This lever raises the trailing squeegee of a floor-cleaning robot. It sits under the chassis, in dirty spray. Datum: the king pin's vertical axis at the lever's underside; x rearward, z up.

- Pivot: a 16 mm cross shaft at x 0, z 14, fixed to the lever.
- King pin: comes from below at x 0 with a 12 mm spigot, and passes up to 50 N m of bending.
- Actuator: a 20 mm rod on a 10 mm pin at x 200, z 14. The rod ends 9 mm below the pin's centre.
- A curved rail, radii 194 to 222 mm about the king pin, is fixed under the tail. It takes up to 960 N downward at 219 mm.
- A hanger's head sweeps over the rail from radius 215.5 mm outward.
- When raised, the tail enters a chassis slot 46 mm wide.
- 1,000 a year.

The lever must hold two cross pins and a vertical one, and stay stiff between them. A stock steel channel, 30 × 25 × 3, does this with no forming: sawn to 234 mm and drilled.

It lies open side up. The web takes the king pin's spigot in a 12.1 mm hole, and the flanges carry the shaft and the actuator pin on both sides of the rod. The 24 mm between the flanges leaves 2 mm on each side of the rod, and the rod's end clears the web by 2 mm.

Behind the shaft's holes, 50 N m on a section modulus of about 856 mm³ gives 58 MPa. Through the holes, with no help counted from the welded shaft, the modulus is only about 349 mm³ and the stress 143 MPa. S235 yields at 235 MPa, so it is enough. The rail's load acts only 19 mm beyond the actuator pin and bends the lever less, by 18 N m.

The tail stops at x 214. Its corners then lie at radius 214.5, 1 mm inside the hanger's sweep. Shaft, king pin and rail are welded on, and the whole is zinc-plated afterwards against the spray.

The part in CadQuery (millimetres):

```python
"""Lift lever."""

import cadquery as cq

CHANNEL = (30, 25, 3)
KING_Y = -35
LEVER_Z = 206
LEVER_PIVOT_Z = 220
LEVER_PIN_Y = 165


def channel(x0, x1):
    """A length of the stock channel, along x and open upward."""
    width, height, wall = CHANNEL
    return (
        cq.Workplane("YZ", origin=(x0, 0, 0))
        .polyline([
            (-width / 2, 0),
            (width / 2, 0),
            (width / 2, height),
            (width / 2 - wall, height),
            (width / 2 - wall, wall),
            (wall - width / 2, wall),
            (wall - width / 2, height),
            (-width / 2, height),
        ])
        .close()
        .extrude(x1 - x0)
    )


CROSS_SHAFT_D = 16

web = cq.Workplane("XY", origin=(0, 0, CHANNEL[2]))
flange = cq.Workplane("XZ", origin=(0, -CHANNEL[0] / 2, 0))

lever = (
    channel(-20, LEVER_PIN_Y - KING_Y + 14)
    .copyWorkplane(web)
    .hole(12.1)
    .copyWorkplane(flange)
    .pushPoints([(0, LEVER_PIVOT_Z - LEVER_Z)])
    .hole(CROSS_SHAFT_D + 0.25)
    .copyWorkplane(flange)
    .pushPoints([(LEVER_PIN_Y - KING_Y, LEVER_PIVOT_Z - LEVER_Z)])
    .hole(10.1)
)

result = lever
```
